Design the piece that joins a drive wheel's tyre to its gearbox on a robot carrying 1000 kg; with two in each robot, that makes 4,000 a year. Taking the tyre's middle plane as datum, outward positive, the gearbox flange is 84 mm across with its face at -1, a 40 mm spigot 7 long and six M8 threads on a 63 mm circle; 17 mm behind that face its housing widens to 98 mm. The tyre is 204 mm inside and seated over 56 mm, centred on the datum, and a cap outside it needs five holes for M3 screws, three evenly spaced on a 62 mm circle and two on a 152 mm circle, each in line with one of the three; the cap's bosses at these holes end at +9. The wheel carries up to 3 kN and 100 N m on dry indoor floors.

The hub has to carry a wide tyre round a gearbox that reaches into it, so it is a rim with one web near the middle plane. I cast it in ductile iron and turn the seats.

The web is 10 mm thick at the flange. The rim is 18 mm thick and 56 wide, turned to 204 for the tyre. Its inside is 168 across, which leaves 35 mm all round the gearbox housing.

A 40 mm bore with a lead-in centres the hub on the spigot, and six 9 mm holes take the M8 screws. At 100 N m each screw's share is 100 / 0.0315 / 6 = 530 N, which the clamped face carries by friction. Six holes of 24 mm go through the web on a 126 mm circle, between the screws and the rim. The five holes for the cap are tapped M3 and lie in solid web, so the cap needs no bracket of its own.

The model, in CadQuery:

```python
"""Wheel hub."""

from math import cos, radians, sin, tan
import cadquery as cq

TYRE_IN = 102
TYRE_W = 56
CAP_PCDS = (62, 152)
HUB_IN, HUB_SEAT_R, HUB_WEB, HUB_SPIGOT, HUB_PCD = 84, 81, 10, 40, 63
PASS = {3: 3.4, 4: 4.5, 5: 5.5, 6: 6.6, 8: 9, 10: 11}  # ISO 273, medium


def polar(r, angle):
    return (r * cos(radians(angle)), r * sin(radians(angle)))


def circle_of(d, count, start=0):
    return [polar(d / 2, start + 360 * k / count) for k in range(count)]


def slope(angle):
    return tan(radians(angle))


def turned(profile):
    """Revolves a (radius, z) outline about z."""
    return cq.Workplane("XZ").polyline(profile).close().revolve(360, (0, 0, 0), (0, 1, 0))


CAP_HOLES = circle_of(CAP_PCDS[0], 3) + circle_of(CAP_PCDS[1], 3)[1:]  # the outer circle uses two of its three places, 120 degrees apart

HUB_FACE, HUB_BOLTS = -1, circle_of(HUB_PCD, 6, 30)


def hub_casting(stock):
    half, inner, outer = TYRE_W / 2 + stock, HUB_FACE - stock, HUB_FACE + HUB_WEB + stock
    mid, rim = HUB_FACE + HUB_WEB / 2, TYRE_IN + stock
    body = turned([(0, inner), (44, inner), (45 + stock, HUB_FACE + 1), (HUB_IN - 4, HUB_FACE + 1), (HUB_IN - 1, HUB_FACE - 2),
                   (HUB_IN + stock / 25, -half), (rim, -half), (rim + 0.8, mid), (rim, half), (HUB_IN + stock / 17, half),
                   (HUB_IN - 1, outer + 3), (HUB_IN - 4, outer), (0, outer)])
    root = 12 + 8 * slope(3)
    window = turned([(0, mid - 8), (root, mid - 8), (12, mid), (root, mid + 8), (0, mid + 8)]).val()
    windows = cq.Workplane("XY").pushPoints(circle_of(126, 6, 30)).eachpoint(lambda loc: window.moved(loc))
    return body.cut(windows)


lead = 0.8
bore = HUB_SPIGOT / 2
machined = turned([(bore + lead, HUB_FACE), (50, HUB_FACE), (50, -TYRE_W / 2), (TYRE_IN, -TYRE_W / 2), (TYRE_IN, TYRE_W / 2),
                   (HUB_SEAT_R, TYRE_W / 2), (HUB_SEAT_R, HUB_FACE + HUB_WEB), (bore, HUB_FACE + HUB_WEB), (bore, HUB_FACE + lead)])

bolt_holes = cq.Workplane("XY", origin=(0, 0, HUB_FACE)).pushPoints(HUB_BOLTS).circle(PASS[8] / 2).extrude(HUB_WEB)
cap_holes = cq.Workplane("XY", origin=(0, 0, HUB_FACE)).pushPoints(CAP_HOLES).circle(3 / 2).extrude(HUB_WEB)

result = hub_casting(2).intersect(machined).cut(bolt_holes).cut(cap_holes)
```
